- Joins a swivel caster to the underside of a welding cart's steel deck.
- Datum: the caster's mounting face, 100 mm above the floor. The deck's flat underside is 39 mm above the datum.
- Caster plate: 56 × 72 mm, with four M6 screws at ±20 mm across and ±28 mm along. Their lock nuts go on from above, with the deck already in place, so a spanner must get in from the front or rear.
- The wheel trails its swivel axis by 24 mm, in any direction.
- Load: 700 N standing, three times that in a jolt.
- Workshop floor, indoors, with grinding dust.
- 800 a year.

The seat has to bridge 39 mm and leave the nuts within reach. A channel does both: a floor for the caster, two walls up to the deck, and open ends for the spanner. A solid block would need long screws and weigh far more.

It is laser-cut from 4 mm S235 and bent twice, and its walls are welded to the deck. It is 80 mm wide and 74 long, which leaves flat floor under every nut.

In a jolt of 2,100 N each wall takes 1,050 N. The wheel's 24 mm trail adds 2,100 × 24 / 76 = 663 N to one of them. The caster plate's edge is 10 mm from that wall's middle, so the floor bends with 17.1 N·m. Over 74 × 4² / 6 = 197 mm³ that is 87 MPa. That is with the wheel out to one side. When it trails forward or back, the load leans on one end of the floor instead: 1,050 / 74 × (1 + 6 × 24 / 74) = 41.8 N/mm at each wall's end. Over the same 10 mm that bends each millimetre of floor with 418 N·mm, and over 4² / 6 = 2.67 mm³ it makes 157 MPa. Of the two this is the worse case, at two thirds of the 235 MPa yield.

The four screws pass through 6.6 mm holes at ±20 mm across and ±28 mm along, which the laser cuts with the blank. Without them the caster can't be bolted on, but they weaken the floor. Each lies 9 mm from the floor's end, and so takes 6.6 mm out of a strip 18 mm wide. When the wheel trails forward or back, that strip carries 1,050 / 74 × (1 + 12 × 24 × 28 / 74²) = 35.1 N/mm. Over the same 10 mm, and with no help from the caster's plate, that makes 351 × 18 / 11.4 / 2.67 = 208 MPa beside the hole. A wheel that trails about 23° off that line is worse still, as it leans on one wall and one end at once. Of the 35.1 N/mm, 14.2 is the plain load and 20.9 comes from the trail; straight to one side, the trail would add 663 / 74 = 8.96 instead. Askew, the two make 14.2 + √(20.9² + 8.96²) = 36.9 N/mm, and so 369 × 18 / 11.4 / 2.67 = 218 MPa. This is the floor's highest stress, at 93% of the yield, and the floor holds.

CAD program (FreeCAD, mm):

```python
"""Caster seat."""

import math

import FreeCAD as App
import Part
from FreeCAD import Vector

DECK_Z = 143
DECK_T = 4
CASTER_H = 100
CASTER_PLATE = (56, 72)
CASTER_HOLES, CASTER_HOLE_D = (20, 28), 6.6  # each way from the middle, for M6


def make_caster_seat():
    w, l, t = CASTER_PLATE[0] + 24, CASTER_PLATE[1] + 2, DECK_T
    height = DECK_Z - DECK_T - CASTER_H
    x, y = w / 2, -l / 2
    bend = x - 2 * t  # the bends' centres are at x = -bend and bend, z = 2 * t

    def line(x0, z0, x1, z1):
        return Part.makeLine(Vector(x0, y, z0), Vector(x1, y, z1))

    def arc(side, r):
        """A bend's quarter circle, from the floor up to the flange."""
        s = r * math.sqrt(0.5)
        return Part.Arc(
            Vector(side * bend, y, 2 * t - r),
            Vector(side * (bend + s), y, 2 * t - s),
            Vector(side * (bend + r), y, 2 * t),
        ).toShape()

    profile = Part.Wire([
        line(-bend, 0, bend, 0),
        arc(1, 2 * t),
        line(x, 2 * t, x, height),
        line(x, height, x - t, height),
        line(x - t, height, x - t, 2 * t),
        arc(1, t),
        line(bend, t, -bend, t),
        arc(-1, t),
        line(-x + t, 2 * t, -x + t, height),
        line(-x + t, height, -x, height),
        line(-x, height, -x, 2 * t),
        arc(-1, 2 * t),
    ])
    seat = Part.Face(profile).extrude(Vector(0, l, 0))
    holes = [
        Part.makeCylinder(CASTER_HOLE_D / 2, DECK_T + 2, Vector(i * CASTER_HOLES[0], j * CASTER_HOLES[1], -1))
        for i in (-1, 1) for j in (-1, 1)
    ]
    return seat.cut(holes)


result = make_caster_seat()
Part.show(result)
```
